A bench robot's cast foot is hollow, and this part closes it from below against dust and splashes. Taking the mounting face as datum, the foot has a round recess 100 mm across and 4 mm deep. In the recess floor are four M2.5 threads, 5.5 mm deep and evenly spaced on a 91 mm circle, and inside them an O-ring of 82 mm bore and 1.5 mm cord in a groove 1.2 mm deep. Nothing may stand past the mounting face, because the foot sits flat on a pedestal. The part carries no load except the squeeze of the O-ring, and 1,500 are needed a year.

The job is a flat lid that seals and stays inside a 4 mm recess, so I cut a plain disc from 5052 sheet and tumble off the burrs. No bend or machined step is needed, because the groove is already in the foot.

The height settles the thickness. Button-head M2.5 screws stand 1.4 mm high. On 2 mm sheet they end 3.4 mm from the recess floor, 0.6 mm short of the mounting face. Sheet of 2.5 mm would leave only 0.1 mm.

The disc is 99 mm across, which gives 0.5 mm of play all round. Four 2.9 mm holes on the 91 mm circle lie outside the O-ring, so the screws need no seals of their own. They leave 2.5 mm of metal to the edge.

CAD program (CadQuery, mm):

```python
"""Base cover. z = 0 is its outer face, which lies 2 mm inside the foot's mounting face; z points into the foot."""

import cadquery as cq

CLEAR = {2.5: 2.9, 3: 3.4, 4: 4.5, 5: 5.5, 6: 6.6}
BUTTON_SCREW = (2.5, 6)
BOLT_ANGLES = (45, 135, 225, 315)
COVER_D = 99
COVER_T = 2
COVER_SCREW_R = 45.5

result = (
    cq.Workplane("XY")
    .circle(COVER_D / 2)
    .extrude(COVER_T)
    .faces(">Z")
    .workplane()
    .polarArray(COVER_SCREW_R, BOLT_ANGLES[0], 360, len(BOLT_ANGLES))
    .hole(CLEAR[BUTTON_SCREW[0]])
)
```
